Between the battery bay and the payload bay of a survey drone stands a cross frame that also holds the battery sockets. Its middle is at y -86.5; x is from the centre plane and z from the ground, in mm.

- It fits inside a rounded fuselage about 170 wide and 168 high there.
- Two upright side frames, 3 thick, have inner faces at x ±53 and slots for it from about z 105 to 216.
- Two battery sockets, 30 x 14, at x ±24, z 204; plugs are pushed in and pulled out by hand at every battery change.
- A lug for the belly cover and a sill for the battery cover each have a tenon 20 x 6, at z 87 to 93 and z 226 to 232.
- Cables pass outside the side frames at x ±70, z 165, through a clear 16 mm.
- Make it light. Dry interior, warm in sun.
- 200 needed yearly.

Everything this frame holds meets it at right angles, so a flat plate with slots is enough. I cut it by laser from 3 mm plywood, which is light, bonds well and locates its neighbours without a jig.

Between the slot heights the plate keeps the full fuselage width. These ears pass through the side frames and reach the skin, so one piece ties both together. Above and below it stops at the side frames' inner faces.

The sockets set the upper half. Their openings are 30.2 x 14.2 mm, with 17.8 mm of wood between them and 10.9 mm below, down to the central window. That strip takes the push and pull of the plugs. The window is 82 x 70 mm with 7 mm corner radii, and leaves 12 mm beside each side frame. Each tenon has 0.1 mm of glue room all round. The cable holes are 16 mm and lie in the ears.

The part in CadQuery (millimetres):

```python
"""Front bulkhead."""

import functools
import math
import cadquery as cq

GLUE, FORMED_GLUE = 0.1, 0.13  # bond lines; the second lies on the free side of a formed sheet
PLY = 3  # plywood of frames, ribs and spars
NOSE_Y, TAIL_END_Y = -408, 738
FUSELAGE = [(NOSE_Y, 0, 136, 136), (-390, 40, 109, 162), (-340, 65, 95, 194), (-240, 81, 83, 227), (-100, 86, 77, 246), (40, 85, 78, 249),
            (170, 77, 89, 239), (300, 62, 116, 230), (450, 44, 151, 224), (600, 27, 178, 223), (TAIL_END_Y, 20, 190, 230)]
FULLNESS, ROUND_FROM_Y = 2.4, 600  # the section is a superellipse that turns into a circle at the tail
SHELL_WALL = 1
SHELL_Y = (-362, 505)
HATCH_Z = 168
HATCH_SLOPE = 0.22
INSIDE = SHELL_WALL + FORMED_GLUE
SIDE_X = 53
SIDE_RAIL = 13
BULKHEAD_Y = {"front": -86.5}
BULKHEAD_WINDOWS = {"front": [((-41, 41), (116, 186))]}
WAYS = {"front": (70, 165, 16)}  # cable way between side frame and shell: x, z, diameter
LUG = (36, 26, 6)
LUG_TENON = 20
LUG_Z = {"front": 87}
SILL_Z = 232
SILL = (50, 14, 6)
MAIN_SOCKET = (30, 14, 20)
SOCKET_X = 24
SOCKET_Z = 204


def patch(section, u, v, radius=0):
    """A rectangular cutter between the given pairs of coordinates of the section plane."""
    block = (section.center(sum(u) / 2, sum(v) / 2)
             .rect(abs(u[1] - u[0]), abs(v[1] - v[0]))
             .extrude(PLY, both=True))
    return block.edges("|Y").fillet(radius) if radius else block


def about(middle, width):
    return middle - width / 2, middle + width / 2


@functools.cache
def fuselage_lines():
    return cq.Edge.makeSpline([cq.Vector(*row[1:]) for row in FUSELAGE], parameters=[math.sqrt(row[0] - NOSE_Y) for row in FUSELAGE])


def fuselage_at(y, inset=0.0):
    """Half width, middle, half height and fullness of the section at y, `inset` under the paint."""
    at = lambda v: fuselage_lines().positionAt(math.sqrt(v - NOSE_Y), mode="parameter").toTuple()
    half, low, high = [v + way * inset * math.hypot(1, (b - a) / 0.1) for v, a, b, way in zip(at(y), at(y - 0.05), at(y + 0.05), (-1, 1, -1))]
    t = min(max((y - ROUND_FROM_Y) / (TAIL_END_Y - ROUND_FROM_Y), 0), 1)
    return half, (low + high) / 2, (high - low) / 2, FULLNESS - (FULLNESS - 2) * t * t * (3 - 2 * t)


def fuselage_heights(x, y, inset=0.0):
    half, mid, tall, n = fuselage_at(y, inset)
    rise = tall * (1 - (abs(x) / half) ** n) ** (1 / n)
    return mid - rise, mid + rise


def oval(half, mid, tall, n, count=32):
    ways = [(math.sin(2 * math.pi * k / count), -math.cos(2 * math.pi * k / count)) for k in range(count)]
    return [(half * a * (r := (abs(a) ** n + abs(b) ** n) ** (-1 / n)), mid + tall * b * r) for a, b in ways]


def hatch_line(y):
    return HATCH_Z + HATCH_SLOPE * (y - SHELL_Y[0])


def ear_heights(name):
    low, high = fuselage_heights(SIDE_X + PLY, BULKHEAD_Y[name], INSIDE)
    return round(low + SIDE_RAIL), round(min(high, hatch_line(BULKHEAD_Y[name])) - SIDE_RAIL)


def frame_outline(y, inset=INSIDE):
    """Points around the largest plywood section that fits the fuselage at y."""
    faces = [fuselage_at(face, inset) for face in about(y, PLY)]
    low, high = max(f[1] - f[2] for f in faces), min(f[1] + f[2] for f in faces)
    return oval(min(f[0] for f in faces), (low + high) / 2, (high - low) / 2, FULLNESS)


name = "front"

y, (low, high) = BULKHEAD_Y[name], ear_heights(name)
section = cq.Workplane("XZ", origin=(0, y, 0))

outline = frame_outline(y)
plate = (section.spline(outline, periodic=True, parameters=[float(k) for k in range(len(outline) + 1)], makeWire=True)
         .extrude(PLY / 2, both=True))

for side in (1, -1):
    for heights in ((0, low), (high, 300)):
        plate = plate.cut(patch(section, (side * (SIDE_X - GLUE), side * 100), heights))

for window in BULKHEAD_WINDOWS[name]:
    plate = plate.cut(patch(section, *window, 7))

plate = plate.cut(patch(section, about(0, LUG_TENON + 2 * GLUE), about(LUG_Z[name] + LUG[2] / 2, LUG[2] + 2 * GLUE)))

x, z, d = WAYS[name]
plate = plate.cut(section.pushPoints([(x, z), (-x, z)]).circle(d / 2).extrude(PLY, both=True))

for side in (1, -1):
    plate = plate.cut(patch(section, about(side * SOCKET_X, MAIN_SOCKET[0] + 2 * GLUE), about(SOCKET_Z, MAIN_SOCKET[1] + 2 * GLUE)))
plate = plate.cut(patch(section, about(0, LUG_TENON + 2 * GLUE), about(SILL_Z - SILL[2] / 2, SILL[2] + 2 * GLUE)))

result = plate
```
